At the loading end of a belt conveyor, a loose roller bridges the gap in front of the tail pulley, and a bracket on each frame side holds one end of its axle, an 11.11 mm hexagon with a corner pointing down. Goods push the roller toward the pulley and must not move it, while anything caught between belt and roller must be able to push it up and away from the pulley with less than 70 N; the roller weighs 14 N, and a 40 kg carton may put 200 N on each bracket. From the axle's axis, the frame plate that carries the bracket is flat for only 18.2 mm toward the loading side and 11.2 mm upward, where it bends away from the bracket, an opening for the pulley's shaft begins 50 mm away on the other side, and goods pass 24 mm above; plan for 600 brackets a year.

The seat has to be firm in one direction and give way in the other, and its profile alone does both. The bracket is laser-cut from 4.76 mm S235, 38 × 40 mm, tumbled, welded flat on the frame plate and powder coated. Its top 6.8 mm rise past the plate's flat, beside the bend.

The axle's two lower flats rest in a matching vee, so it can't turn. Toward the pulley, an upright wall stands 6 mm from the axis and rises 18 mm above it, so goods can't push the roller out that way.

The other side is a ramp at 60 degrees that ends 9 mm above the axis. A trapped object pushes the axle up it; before friction, a level push of 14 × tan 60° = 24 N is enough. With friction the release is estimated at up to 52 N, still to be tested. Nothing closes the seat from above, so the roller also lifts out by hand.

The model, in build123d:

```python
"""Pop out bracket. The axle's lower flats lie in a vee. Toward the pulley an upright wall holds it against the goods.
The other side leans away: what is wedged between belt and roller lifts the roller out, clear of the pulley."""

import math
from build123d import *

PLATE_THIN = 4.76
PLATE_CORNER = 3
TOP = 798
AXLE = 11.112
ROLLER_Z = TOP - 18
POP_BRACKET = (-18, 20, -22, TOP - ROLLER_Z)
POP_SLOT, POP_RAMP, POP_LIP, POP_LIP_CORNER = 12, 60, 9, 1.5  # the seat's width; the slope, height and corners of its side away from the pulley


def outline(*corners):
    """A flat face through these corners."""
    area = sum(a[0] * b[1] - a[1] * b[0] for a, b in zip(corners, corners[1:] + corners[:1]))
    with BuildSketch() as face:
        Polygon(*(corners if area > 0 else corners[::-1]), align=None)
    return face.sketch


def span(x0, x1, y0, y1):
    return outline((x0, y0), (x1, y0), (x1, y1), (x0, y1))


back, _, _, top = POP_BRACKET
wall, seat = POP_SLOT / 2, -AXLE / math.sqrt(3)
shoulder = seat + wall / math.sqrt(3)
crest = -wall - (POP_LIP - shoulder) / math.tan(math.radians(POP_RAMP))
with BuildPart() as bracket:
    with BuildSketch() as blank:
        add(span(*POP_BRACKET))
        add(outline((back, top), (back, POP_LIP), (crest, POP_LIP), (-wall, shoulder), (0, seat), (wall, shoulder), (wall, top)), mode=Mode.SUBTRACT)
        levels = blank.vertices().group_by(Axis.Y)
        fillet(levels[0] + levels[-1], PLATE_CORNER)
        fillet(blank.vertices().filter_by(lambda corner: math.isclose(corner.Y, POP_LIP)), POP_LIP_CORNER)
    extrude(amount=PLATE_THIN / 2, both=True)

result = bracket.part
```
